Nitrogen that protects a vacuum pump's coils comes in through a small port with a KF10 end, of which 500 are needed a year. It fits the round side of the pump's base, 350 mm in diameter, where a flat 20 mm across lies 1 mm below the surface; in its centre are an O-ring seat, 15.2 mm across and 1.5 mm deep for a 2 mm cord, and an M10 x 1 thread reaching 20 mm in from the flat. Air stands outside and near-vacuum inside, and if the nitrogen stops, exhaust with chlorine compounds can reach the port.

A KF end is round and may stop at any angle, so this port needs no screws of its own: it screws in by one central M10 x 1 thread. It is turned and threaded from 304 stainless bar and electropolished, since exhaust may reach it.

The thread does not seal. An 18 mm collar seats on the 20 mm flat and squeezes the O-ring from 2 to 1.5 mm, with metal contact as the stop. The collar is 5 mm thick, so 4 mm stand above the base's surface, and two flats there take a 17 mm spanner.

The gas bore is 6 mm. At the thread relief, 8.6 mm across, that leaves 1.3 mm of wall, the thinnest place in the part. The KF10 rim is 30 mm across and ends 26 mm from the flat, which leaves about 16 mm between collar and rim for the clamp.

CAD program (OpenSCAD, mm):

```openscad
// Purge port.

$fn = 96;
eps = 0.01;

PORT_SEAL_H = 1.5;
PAD_T = 5;
PURGE_L = 26;
PURGE_BORE = 6;
PURGE_COLLAR_R = 9;
PURGE_FLATS = 17;
PURGE_THREAD = [10, 1, -18, -PORT_SEAL_H - 2];  // diameter, pitch, start, end

// An outside thread from its chamfer to the back of its relief.
function threaded(d, pitch, start, end) =
    let (root = d / 2 - 0.7 * pitch)
    [[root, start], [d / 2, start + 0.7 * pitch], [d / 2, end], [root, end], [root, end + 2 * pitch]];

// ISO 2861 clamp flange, from its diameters: rim 3 thick, back at 15 degrees, recess 2.5 deep.
function kf_end(z, rim, recess, tube, bore) =
    let (back = z - 3 - (rim - tube) / 2 * tan(15))
    [[tube / 2, PAD_T], [tube / 2, back], [rim / 2, z - 3], [rim / 2, z],
     [recess / 2, z], [recess / 2, z - 2.5], [bore / 2, z - 2.5]];

// Half section about z, as [r, z] points.
PURGE_PORT = concat(
    [[PURGE_BORE / 2, PURGE_THREAD[2]]],
    threaded(PURGE_THREAD[0], PURGE_THREAD[1], PURGE_THREAD[2], PURGE_THREAD[3]),
    [[5, -PORT_SEAL_H], [5, 0], [PURGE_COLLAR_R, 0], [PURGE_COLLAR_R, PAD_T]],
    kf_end(PURGE_L, 30, 12.2, 14, PURGE_BORE)  // KF10
);

module cut_flats(across, z, height, count = 2) {
    difference() {
        children();
        for (i = [0 : count - 1])
            rotate([0, 0, i * 360 / count])
                translate([across / 2, -30, z - eps])
                    cube([20, 60, height + 2 * eps]);
    }
}

cut_flats(PURGE_FLATS, 0, PAD_T)
    rotate_extrude()
        polygon(PURGE_PORT);
```
